Needed: a housing for a drone's telemetry radio, high on the side of a mast and open toward the nose. Datum: the middle of the open face, x to the left, y up, z to the nose.

- Radio: 24 x 24 x 8 mm, 8 g, held by tape. A USB plug, 11 x 7 mm, enters from below, with a 1.2 mm aerial lead beside it.
- Mast: its flat face is turned 30° from the open face and crosses the z axis at -29.4 mm, nearer on the left. Two M3 screws come through it at y = -9.5, x = 1.6 and -10.6, square to the mast.
- Lid: flat, 35 x 35 mm, with four 2.2 mm tapping screws at (±14, ±14).
- A camera hangs over the box, 22.5 mm above the datum.
- 12 a year.

The mast stands askew to the nose, so the box takes up the angle: a 35 mm square block whose back is cut at 30° to lie flat on the mast. No bracket is needed. A one-off shape like this suits filament printing in PETG. It is printed on its top, so the walls stand upright.

The pocket is 26 x 26 x 12 mm, which gives the radio 1 mm all round and 4 mm in front. A notch 17 mm wide through the lower wall passes the plug with the aerial lead beside it.

Behind the pocket the block stays deep enough for two melted-in M3 inserts, in holes 7.5 mm deep and square to the slanted back. The lid's screws cut their own threads in 1.85 mm holes. The top ends 17.5 mm above the datum, clear of the camera.

The model, in CadQuery:

```python
"""Radio box. Origin: the middle of its open face; its back is cut askew to lie against the mast."""

import cadquery as cq

PILOT = {2.2: 1.85, 2.9: 2.45}
INSERT_HOLE_L = 7.5
MAST_ARMS = (330, 150)
MAST_TO = 97
MAST_BOLT_Z = 422
MAST_BOLT_HALF = 7
BOX_AT = (116, -44, 431.5)
BOX_W = 35
BOX_L = 37.5
BOX_POCKET = 26
BOX_DEEP = 12
LID_SCREW = 14
BOX_VENT, BOX_VENT_Z, BOX_DIMPLES = (3, 11), -19, (29, 22)
BOX_NOTCH = 17


def box_face():
    """The radio box's open face, which looks to the nose, in the mast's coordinates: x square to its flat face, z up."""
    turn = cq.Location((0, 0, 0), (0, 0, 1), -MAST_ARMS[0])
    return turn * cq.Location(cq.Plane(BOX_AT, (0, 1, 0), (1, 0, 0)))


seat = cq.Plane(box_face().inverse * cq.Location(cq.Plane.named("YZ", (MAST_TO, 0, 0))))

box = cq.Workplane("XY").rect(BOX_W, BOX_W).extrude(-BOX_L).edges("|Z").fillet(2)
box = box.cut(cq.Workplane(seat).rect(2000, 2000).extrude(-2 * BOX_L))

# pocket, and a notch for the USB plug and the aerial's lead
pocket = cq.Workplane("XY").rect(BOX_POCKET, BOX_POCKET).extrude(-BOX_DEEP).edges("|Z").fillet(4)
notch = cq.Workplane("XY").center(0, -BOX_W / 2).rect(BOX_NOTCH, BOX_W / 2).extrude(-BOX_DEEP)
box = box.cut(pocket).cut(notch)

# blind slot and four dimples in the right side (-x); they don't reach the pocket
side = cq.Plane((-BOX_W / 2, 0, BOX_VENT_Z), (0, 0, 1), (-1, 0, 0))
box = box.cut(cq.Workplane(side).slot2D(BOX_VENT[1], BOX_VENT[0], 90).extrude(-1.5))
box = box.cut(cq.Workplane(side).rarray(*BOX_DIMPLES, 2, 2).circle(1).extrude(-1.5))

lid_holes = (
    cq.Workplane("XY")
    .rarray(2 * LID_SCREW, 2 * LID_SCREW, 2, 2)
    .circle(PILOT[2.2] / 2)
    .extrude(-6.5)
)
mast_holes = (
    cq.Workplane(seat)
    .pushPoints([(s * MAST_BOLT_HALF, MAST_BOLT_Z) for s in (1, -1)])
    .circle(2)
    .extrude(INSERT_HOLE_L)
)

result = box.cut(lid_holes).cut(mast_holes)
```
